- Side plate, one of two, of the lever that turns a drive rod's push into the downward stroke of a vacuum interrupter's contact.
- Datum: the pivot, breaker open; y to the rear, z up.
- Pivot: a hub 18.94 across, whose shoulder holds the plates 17 apart.
- Drive rod's pin: 12 across, at y -4.6, z 87.9.
- Contact's pin: at y -47, z -13. It moves 11 straight down while the lever turns 14°, and up to 3 further as the contacts wear. On it sits a bronze block, 18 round, with two flats 15.94 apart and 8.4 long.
- Load on each plate, closed: 790 N from the rod, 82 above the pivot, and 1,375 N at the contact's pin. The contact's guide should take no side force then.
- Keep clear of a clamp that moves with the contact, its top 18 below that pin, of the shim that lies on it under the pin, 24 across and 1 thick, of the flexible copper link that rises from the clamp's front, its face at y -73, and of a fixed edge at y -31, z 25 to 31.
- Indoors, down to -5 °C; 10,000 operations.
- 6,000 a year.

The contact moves straight and the lever in an arc, so the block needs a slot. I slope that by 14° when open, which brings it level as the contacts touch. Still sloping then, it would push the guide sideways with 1,375 × tan 14° = 340 N per plate.

The slot is 16 wide, and the block slides 4.5 along it. Once the contacts have worn by 3, the lever turns 3.6° further and the block slides 6.1, for which the slot is just long enough. It then slopes by those 3.6°, and the guide takes up to 1,375 × tan 3.6° = 87 N per plate. So the guide is free of side force only while the contacts are new, which misses the brief. No straight slot stays level all through the wear, so the brief must allow the guide this force. Its lined bush, 16 across and 10 long, would carry 2 × 87 = 174 N at 174/(16 × 10) = 1.1 MPa, far below what such bushes stand. The block's flat presses with 1,375/(8.4 × 4.76) = 34 MPa, which mild steel stands. Walls of 6 round the slot still pass 2.8 above the clamp, but only 1.8 above its shim and 1.8 behind the copper link, both with the breaker open.

The upright arm is 25 wide in 4.76 plate. Just above the hub it bends with 790 × 73 = 58 N m, or 116 MPa, half of what S235 yields at. That steel also welds readily to the hub.

The outline is laser-cut. The 19 hub seat and the slot are then milled in one set-up, because the slots of both plates must line up. The pin's hole is reamed after welding.

The model, in FreeCAD:

```python
"""Lever cheek. The slot lies level when the contacts touch, so that their force doesn't bear on the guide.

The origin is the pivot, in the middle of the plate's thickness. Here x runs to the rear and y up: the brief's y and z.
PIVOT, BOTTLE_Y and STEM_PIN_Z are places in the whole breaker; only their differences count here.
"""

import FreeCAD as App
import Part
from FreeCAD import Vector
from math import acos, atan2, cos, degrees, radians, sin


def polar(centre, radius, angle):
    return centre + Vector(radius * cos(radians(angle)), radius * sin(radians(angle)), 0)


def heading(a, b):
    return degrees(atan2(b.y - a.y, b.x - a.x))


O = Vector(0, 0, 0)
PLATE = 4.76
PIN = 12
BOTTLE_Y = -230
STEM_PIN_Z = 642
PIVOT = (-183, 655)
LEVER_ARM = 88
LEVER_OPEN = 93
LEVER_SWING = 14
LEVER_W = 25
LEVER_HUB = 19
SLIDE_W = 16
SLOT_WALL = 6
SLOT_ENDS = (5, -10.5)
THROUGH = 20


def web(height, *ends):
    """Round ends, given counterclockwise as (centre, radius), and the tangents between them."""
    sides = []
    for (a, ra), (b, rb) in zip(ends, ends[1:] + ends[:1]):
        angle = heading(a, b) - degrees(acos((ra - rb) / a.distanceToPoint(b)))
        sides.append((angle, polar(a, ra, angle), polar(b, rb, angle)))
    edges = []
    for i, (centre, radius) in enumerate(ends):
        angle_in, _, arc_start = sides[i - 1]
        angle_out, arc_end, line_end = sides[i]
        middle = angle_in + (angle_out - angle_in) % 360 / 2
        edges.append(Part.Arc(arc_start, polar(centre, radius, middle), arc_end).toShape())
        edges.append(Part.LineSegment(arc_end, line_end).toShape())
    face = Part.Face(Part.Wire(edges))
    face.translate(Vector(0, 0, -height / 2))
    return face.extrude(Vector(0, 0, height))


def rounds(d, place=O):
    return Part.makeCylinder(d / 2, THROUGH, place - Vector(0, 0, THROUGH / 2))


LEVER_SLOT = [polar(Vector(BOTTLE_Y - PIVOT[0], STEM_PIN_Z - PIVOT[1], 0), reach, -LEVER_SWING) for reach in SLOT_ENDS]
LEVER_TIP = polar(O, LEVER_ARM, LEVER_OPEN)


def lever_blank():
    near, far = LEVER_SLOT
    end_r = SLIDE_W / 2 + SLOT_WALL
    arm = web(PLATE, (O, LEVER_W / 2), (LEVER_TIP, LEVER_W / 2))
    blank = arm.fuse(web(PLATE, (O, 15), (far, end_r), (near, end_r))).removeSplitter()
    upright = [e for e in blank.Edges
               if len(e.Vertexes) == 2 and abs(e.Vertexes[0].Z - e.Vertexes[1].Z) > PLATE / 2]
    corner = Vector(-LEVER_W / 2, LEVER_W / 2, 0)
    inner = min(upright, key=lambda e: e.CenterOfMass.distanceToPoint(corner))
    return blank.makeFillet(5, [inner])


part = lever_blank()
part = part.cut(web(THROUGH, *[(end, SLIDE_W / 2) for end in LEVER_SLOT]))
part = part.cut(rounds(PIN, LEVER_TIP))
part = part.cut(rounds(LEVER_HUB))

result = part
Part.show(result)
```
